- Seals the plastic lid of a robot joint against dust and splashes, IP54.
- The joint's housing is a barrel, 150 mm outside and 141 inside, cut off at 18° to its cross-section. The seal lies on that sloping rim. Datum: the barrel's axis.
- The lid's edge has a step 1.2 mm deep above the rim, open to the inside and reaching out to 149.4 mm across the barrel.
- Six M3 screws pull the lid onto fixed posts. Between rim and lid 0.8 mm then stays open, whatever the seal does.
- The lid is 3 mm ABS and must not bow. It comes off for service.
- 4,000 a year.

Between the rim and the floor of the lid's step there are 0.8 + 1.2 = 2 mm. A closed-cell foam 3 mm thick is squeezed there by a third, which takes up the unevenness of a moulded lid. Solid rubber squeezed as far would bow the ABS. The foam, at about 0.05 MPa over 2,000 mm², pushes with only 100 N, or 17 N a screw.

A barrel cut at 18° has an elliptical rim, so the seal is an ellipse too: 156.5 x 148.8 mm outside and 147.6 x 140.4 inside. It stays 0.3 mm inside the step's wall, so that it drops in without folding, and is just over 4 mm wide. A flat ring of one thickness is cut in one stroke by a steel-rule die.

CAD program (CadQuery, mm):

```python
"""Large lid seal, flat as it is cut. z = 0 lies on the housing's rim, +x up its slope; the barrel's axis passes through the origin, 18 degrees off z."""

import math
import cadquery as cq

radius = 75
LID_SEAL_T = 3
REBATE_IN = 0.3


def cos(angle):
    return math.cos(math.radians(angle))


slope = 18
wall = 4.5
chamber_r = radius - wall

result = (
    cq.Workplane("XY")
    .ellipse((radius - 2 * REBATE_IN) / cos(slope), radius - 2 * REBATE_IN)
    .ellipse((chamber_r - REBATE_IN) / cos(slope), chamber_r - REBATE_IN)
    .extrude(LID_SEAL_T)
)
```
